On top of a drone a small laser head turns ±190°. This part carries it and houses its drive. Origin on the turning axis, y to the tail, z from the ground.
- It stands in a hood pocket 31.7 wide, y = -15.8 to 32.5, floor z = 63.5, with a small cove round the floor.
- A 1.2 mm floor plate lies inside it. Two 1.7 x 6 screws come up through hood and plate at (±10.8, 9.5), reaching 3.6 mm past z = 64.7.
- The head's 9.2 mm spindle enters from above; its collar rides at z = 86.
- Below, a gear 21.5 across reaches z = 70.6, with an 11 mm hub up to 75.3 that must keep the head from lifting.
- A loose stop on the hub has a tab out to radius 9, up to z = 73.6. It must be halted with its edges at 50° and 130° from +x. The gear's lug passes below z = 72.
- Peak torque 25 mN m; 50,000 a year.

The spindle needs a long bearing and the gear needs room, so the shape follows: a low plinth over the drive, then a cone up to a narrow neck. It is one ABS moulding with 1.2 mm walls. The neck is thicker, 2 mm round the bore and about 3 mm at its foot, and so are the stop's ribs, 1.5 to 2.3 mm. Sinks may show on the cone there; the first mouldings must be looked at for them.

The bearing is a plain bore from z = 86 down to 75.5, about 0.25 mm wider than the spindle. That length keeps the head from rocking much. Its lower end stands 0.2 mm over the gear's hub, so the head cannot lift out.

Two ribs inside have faces at 50° and 130°. They start at z = 72.3, above the gear's lug, and catch only the stop's tab. At 8 mm radius the peak torque is 25 / 8 = 3.1 N on a rib.

Two bosses take the screws from below, so none show. The foot has a 0.45 mm chamfer to clear the pocket's cove. The plinth's top falls 7° toward the tail, and a grooved pad lies on each side of the cone.

The model, in CadQuery:

```python
"""Turret base."""

import math
import cadquery as cq

WALL, THIN = 1.2, 1.0  # this part's walls, and the gear's web over its teeth
DRAFT = 0.7
SLOPE = math.tan(math.radians(DRAFT))
COVE = 0.6
PLAY = 0.25  # running clearance between mouldings
PILOT = 1.3
BOSS = 3.8
LEAD_IN = 0.3
RIGHT, LEFT = 1, -1
SIDES = (RIGHT, LEFT)
TURRET_SEAT = 63.5
PLINTH_R, PLINTH_BACK, PLINTH_TOP, PLINTH_BREAK, PLINTH_FALL = 15.7, 32, 71, 4, 7  # its top falls toward the tail, in degrees
FOOT_CHAMFER = 0.45  # the foot clears the cove of its seat in the hood
LOUVRE, LOUVRE_LEAN, LOUVRE_PITCH = (12.6, 13, 3.4, 17), 12, 1.4  # the grooved pads beside the cone: x, y, width, length
CONE_R, NECK_R, NECK_LOW, NECK_TOP = 13.2, 6.8, 79, 86
SPINDLE_D = 9.2
SPINDLE_SEAT = 8.6
BEARING_LOW = 75.5
GEAR_Z = 66.4
GEAR_W = 3.2
TURRET_SCREWS = [(10.8, 9.5)]
TURRET_RANGE = 190
LUG_HALF = 10
LUG_IN = 7
LUG_H = 1.4
RING_PLAY = TURRET_RANGE - 180 + 2 * LUG_HALF
GEAR_TOP, GEAR_HUB = GEAR_Z + GEAR_W + THIN, SPINDLE_SEAT + 2.4


def mirrored(half):
    """A whole outline from its right-hand corners."""
    return [*half, *((-x, y, r) for x, y, r in reversed(half))]


def centred(w, h, r=0):
    return [(-w / 2, -h / 2, r), (w / 2, -h / 2, r), (w / 2, h / 2, r), (-w / 2, h / 2, r)]


def polar(r, degrees):
    return r * math.cos(math.radians(degrees)), r * math.sin(math.radians(degrees)), 0


def sector(inner, outer, start, end):
    return [polar(inner, start), polar(outer, start), polar(outer, end), polar(inner, end)]


def pairs(*points):
    """The points, and their mirror images across x = 0."""
    return [(side * x, y) for x, y in points for side in SIDES]


def outline(corners, z=0, inset=0):
    """A closed wire of lines and arcs through the anticlockwise corners (x, y, radius), drawn inward by inset."""
    points = [cq.Vector(x, y, z) for x, y, _ in corners]
    bends = []
    for k, p in enumerate(points):
        a = (p - points[k - 1]).normalized()
        b = (points[(k + 1) % len(points)] - p).normalized()
        r = corners[k][2]
        p = p + cq.Vector(-a.y - b.y, a.x + b.x, 0) * (inset / (1 + a.dot(b)))
        run = (r - inset) * math.tan(a.getAngle(b) / 2) if r else 0
        bends.append((p - a * run, a, p + b * run, run))
    edges = []
    for (start, way, stop, run), following in zip(bends, bends[1:] + bends[:1]):
        if run:
            edges.append(cq.Edge.makeTangentArc(start, way, stop))
        edges.append(cq.Edge.makeLine(stop, following[0]))
    return cq.Wire.assembleEdges(edges)


def stack(*levels):
    """A ruled loft through outlines: (corners, z, inset)."""
    return cq.Workplane(obj=cq.Solid.makeLoft([outline(*level) for level in levels], True))


def drafted(corners, z0, z1, inset=0):
    """Full size at z0, narrowing toward z1."""
    return stack((corners, z0, inset), (corners, z1, inset + SLOPE * abs(z1 - z0)))


def turned(*corners):
    """A solid of revolution about z, from corners (r, z)."""
    return cq.Workplane("XZ").polyline(corners).close().revolve(360, (0, 0, 0), (0, 1, 0))


def peg(d, z0, z1):
    """A boss or a cored hole: diameter d at z0, narrowing toward z1."""
    return turned((0, z0), (d / 2, z0), (d / 2 - SLOPE * abs(z1 - z0), z1), (0, z1))


def bore(d, mouth, end, slope=0):
    """A hole with a lead-in at its mouth."""
    way = math.copysign(LEAD_IN, end - mouth)
    return turned((0, mouth), (d / 2 + LEAD_IN, mouth), (d / 2, mouth + way), (d / 2 - slope * abs(end - mouth), end), (0, end))


def turret_body(inset=0):
    plan = mirrored([(PLINTH_R, -PLINTH_R, PLINTH_R - 0.2), (PLINTH_R, PLINTH_BACK, 7)])
    body = stack(
        (plan, TURRET_SEAT - inset, inset),
        (plan, PLINTH_TOP - 1.2 - inset * 0.4, inset + 0.1),
        (plan, PLINTH_TOP - inset, 1.3 + inset * 0.4),
    )
    fall = (
        cq.Workplane("XY")
        .box(40, 40, 6, centered=(True, False, False))
        .rotate((0, 0, 0), (1, 0, 0), -PLINTH_FALL)
        .translate((0, PLINTH_BREAK, PLINTH_TOP - inset))
    )
    r, neck, top = CONE_R - inset * 1.2, NECK_R - inset, NECK_TOP - inset
    cone = turned(
        (0, PLINTH_TOP - 3),
        (r + 0.05, PLINTH_TOP - 3),
        (r, PLINTH_TOP + 0.1),
        (neck + 0.9, NECK_LOW - inset * 0.3),
        (neck, NECK_LOW + 0.3 - inset * 0.3),
        (neck - 0.1, top),
        (0, top),
    )
    return body.cut(fall).union(cone)


TURRET_FLOOR = TURRET_SEAT + WALL


def louvre():
    """The right-hand pad on the plinth, leaning outward, with its two grooves."""
    x, y, w, long = LOUVRE
    face = cq.Plane(
        cq.Location((x, PLINTH_BREAK, PLINTH_TOP + 0.6), (1, 0, 0), -PLINTH_FALL)
        * cq.Location((0, 0, 0), (0, 1, 0), LOUVRE_LEAN)
    )
    pad = drafted(centred(w, long, 1.2), PLINTH_TOP - 4, PLINTH_TOP + 2).translate((x, y, 0))
    pad = pad.intersect(cq.Workplane(face).rect(12, 60).extrude(-1.2))
    depth = cq.Workplane(face).workplane(offset=-0.35).rect(12, 60).extrude(3.35)
    for way in SIDES:
        groove = drafted(centred(0.7, long - 6, 0.3), PLINTH_TOP + 1, PLINTH_TOP - 3)
        pad = pad.cut(groove.translate((x + way * LOUVRE_PITCH / 2, y, 0)).intersect(depth))
    return pad


# the room inside, its ceiling coved along the tail
room = turret_body(WALL)
zone = (
    cq.Workplane("XY")
    .box(120, PLINTH_BACK + 1 - 2 * PLINTH_BREAK, 100, centered=(True, False, False))
    .translate((0, 2 * PLINTH_BREAK, 0))
)
tail = (
    room.intersect(zone)
    .edges(cq.selectors.BoxSelector((-20, 12, 66), (20, PLINTH_BACK, 69)))
    .fillet(COVE)
)
room = room.cut(zone).union(tail)
room = room.cut(peg(GEAR_HUB + 2.2, NECK_TOP, BEARING_LOW)).edges(">Z").fillet(COVE)

stop = 90 - LUG_HALF - RING_PLAY  # the ribs that the stop ring's tab meets
for rib in (
    drafted(sector(LUG_IN, CONE_R, stop - 12, stop), NECK_LOW, GEAR_TOP + LUG_H + 0.3, -0.07),
    drafted(sector(LUG_IN - 1, LUG_IN + 1, stop - 11, stop - 1), NECK_LOW, BEARING_LOW + 0.1),
):
    room = room.cut(rib).cut(rib.mirror("YZ"))
for x, y in pairs(*TURRET_SCREWS):
    room = room.cut(peg(BOSS + 0.1, PLINTH_TOP + 2, TURRET_FLOOR).translate((x, y, 0)))

pad = louvre()
base = turret_body().union(pad).union(pad.mirror("YZ"))
base = base.edges("<Z").chamfer(FOOT_CHAMFER)
base = base.cut(room).cut(bore(SPINDLE_D + PLAY, NECK_TOP, BEARING_LOW, 0.01))
base = base.cut(
    cq.Workplane("XY", origin=(0, 0, TURRET_FLOOR))
    .pushPoints(pairs(*TURRET_SCREWS))
    .circle(PILOT / 2)
    .extrude(4.3)
)

result = base
```
